This is the gas passage of a flanged flow meter for 1 inch lines. Distances run from the outlet flange's raised face.

- The inlet flange's raised face is at 228.6 mm.
- Both flanges slip over the part with 34.1 mm bores. Keep at least 4 mm behind each raised face free for an inside weld.
- A branch boss with a saddle for 33.7 mm diameter and a 16 mm bore sits on top, centred at 50 mm. Its foot is 28.5 mm across. Two probes hang through it into the gas, and the boss's bore must stay clear.
- The customer's pipe has a 26.6 mm bore; stay within 0.4 mm of it.
- Proof pressure is 24 bar, and handling can put 68 N·m on the branch. The gas is air, nitrogen, argon or methane at -40 to 120 °C, and nothing may rust.
- 1,500 a year.

The flange bores, the saddle and the line's bore together point to a stock size: 33.7 × 3.6 pipe, with a 26.5 mm bore. Buying it to size leaves only a saw cut and one milled hole. 316L resists rust and keeps that resistance beside the welds.

The length is 219.6 mm, so each end stops 4.5 mm behind its raised face and leaves a corner for the inside weld.

The side hole is 16.5 mm, through the top wall only. It is 0.5 mm larger than the boss's bore, so a small error in placing the boss doesn't leave an edge in the way of the probes. Under the 28.5 mm foot a 6 mm ring of tube remains round the hole.

At 24 bar the hoop stress is 2.4 × 33.7 / (2 × 3.6) = 11 MPa in the plain wall. The hole's edge sees a few times that; with the handling moment added, it needs a test.

CAD program (build123d, mm):

```python
"""Flow tube. The origin is on its axis, under the branch's centre; the outlet flange's raised face is at x = 50."""

from build123d import *

PIPE_D, PIPE_WALL = 33.7, 3.6
SPOOL_L, OUTLET_X, PIPE_SETBACK = 228.6, 50, 4.5
PIPE_ENDS = (OUTLET_X - SPOOL_L + PIPE_SETBACK, OUTLET_X - PIPE_SETBACK)
SIDE_HOLE = 16.5
UP = (Align.CENTER, Align.CENTER, Align.MIN)

with BuildPart() as tube:
    with BuildSketch(Plane.YZ.offset(PIPE_ENDS[0])):
        Circle(PIPE_D / 2)
        Circle(PIPE_D / 2 - PIPE_WALL, mode=Mode.SUBTRACT)
    extrude(amount=PIPE_ENDS[1] - PIPE_ENDS[0])
    Cylinder(SIDE_HOLE / 2, PIPE_D, align=UP, mode=Mode.SUBTRACT)

result = tube.part
```
